Micrometer threads wear, and the user must be able to take up the play. The stem's tail is already slit into four springy fingers round the spindle's thread; we need the ring that closes them.

From the stem's mounting face, the tail carries an M8.5 × 0.5 thread up to 20.8 mm, then tapers from 7.8 mm diameter at 22 mm to 7.0 mm at its end, 23.5 mm. A scale sleeve ends at 16.4 mm. The thimble, 10.6 mm bore, slides over everything and is taken off for adjustment; its hub comes right up to 23.5 mm and must stop on the stem, so nothing may stand beyond. The ring is turned from the open end, a little at a time. Light oil, room air, 500 a year.

Turning the ring has to squeeze all four fingers evenly. It therefore has a thread and a matching internal cone, 7.8 to 7.0 mm over 1.5 mm, cut in one chucking so that they share an axis. Each turn moves the cone 0.5 mm along the tail and closes the fingers slightly.

The ring runs from 18.2 to 23.5 mm, flush with the stem's end when it just touches. Tightening draws it away from the thimble's hub. The sleeve is 1.8 mm off, but the ring stops sooner: its thread ends at 21.2 mm in a plain 8.0 mm bore, which cannot pass over the tail's thread. That leaves at least 0.4 mm, or 0.8 of a turn. It closes the tail by 0.21 mm on diameter at the cone and takes up about 0.12 mm of end play in a 60° thread there, which is plenty for wear.

Its outside diameter is 10.2 mm, 0.2 mm clear of the thimble all round. A slot 1.5 mm wide and 0.8 mm deep across the open end takes the tool.

It is turned from C360 brass and left bare, since it sits oiled under the thimble.

CAD program (build123d, mm):

```python
"""Wear ring. Its cone closes the stem's slit tail on the spindle's thread."""

from build123d import *

FINE = 0.5  # pitch of the thread on the stem's tail
TAIL_THREAD = 8.5
TAIL_END = 23.5
CONE_AT, CONE_D0, CONE_D1 = 22, 7.8, 7
RING_D, RING_AT, RING_THREAD_L, DRIVER_SLOT_W, DRIVER_SLOT_DEPTH = 10.2, 18.2, 3, 1.5, 0.8


def section(*points):
    """Half section of a turned piece, as (radius, z)."""
    with BuildSketch(Plane.XZ) as half:
        Polygon(*points, align=None)
    return half.sketch


r, core, run_out = TAIL_THREAD / 2, (TAIL_THREAD - FINE) / 2, RING_AT + RING_THREAD_L
with BuildPart() as ring:
    revolve(section((r, RING_AT), (RING_D / 2, RING_AT), (RING_D / 2, TAIL_END), (CONE_D1 / 2, TAIL_END),
                    (CONE_D0 / 2, CONE_AT), (core, CONE_AT), (core, run_out), (r, run_out)))
    with Locations((0, 0, TAIL_END)):
        Box(RING_D, DRIVER_SLOT_W, 2 * DRIVER_SLOT_DEPTH, mode=Mode.SUBTRACT)

result = ring.part
```
